In a substation's hand-operated switchgear, a push-pull rod turns a 25 mm steel shaft through this part. Seven of the eleven shafts in each substation are plain, and four have serrated ends, 25.08 mm across the serrations. On nine drives the rod moves 68 mm and must turn the shaft by about 69°; on two it moves 62 mm for 63°. The rod runs beside the part and swivels on a bought shoulder screw, 8 mm across with a 9.5 mm long M6 thread. A firm hand puts 1.7 kN in the rod at mid-stroke. Leaning on a jammed drive near the end of its stroke can make that 5 kN. Dry, indoors, worked a few times a year; 440 are needed yearly.

The stroke fixes the arm: half of 68 mm divided by the sine of 34.5° is 60 mm. The same arm gives 63° for the 62 mm stroke, so one piece serves all eleven drives.

I laser-cut it from 10 mm S235 plate. That thickness takes the whole M6 thread, tapped straight into the arm, so no nut stands in the way on the far side. The arm is 24 mm wide and ends in a 45 mm hub, which leaves 10 mm of steel round the 25 mm bore. The hub is welded to the plain shafts and pressed onto the serrated ones. A laser-cut bore can stray by more than the 0.08 mm of that press, and a loose crank would let the handle move without the shaft. So the bore is cut at 24.5 mm and reamed to 25 H7.

The arm is weakest where it leaves the hub, 41 mm from the screw. There 1.7 kN gives 1700 × 41 / 960 = 73 MPa. The jam load of 5 kN gives up to 214 MPa, and with the rod pulling beside the plate the corners can pass the yield of 235; I accept that for a jam.

The model, in OpenSCAD:

```openscad
// Drive crank.

$fn = 96;

SHAFT_D = 25;
CRANK_R = 60;
LEVER_T = 10;
PIN_THREAD = 6;
CRANK_W = 24;
CRANK_HUB = 45;

t = LEVER_T;
hole = PIN_THREAD;
width = CRANK_W;
hub = CRANK_HUB;
reach = CRANK_R;

module oblong(w, h) {
    hull()
        for (x = [-1, 1] * (w - h) / 2)
            translate([x, 0]) circle(d = h);
}

module arm() {
    rotate([90, 0, 90])
        linear_extrude(t, center = true)
            difference() {
                union() {
                    translate([reach / 2, 0]) oblong(reach + width, width);
                    circle(d = hub);
                }
                circle(d = SHAFT_D);
                translate([reach, 0]) circle(d = hole);
            }
}

arm();
```
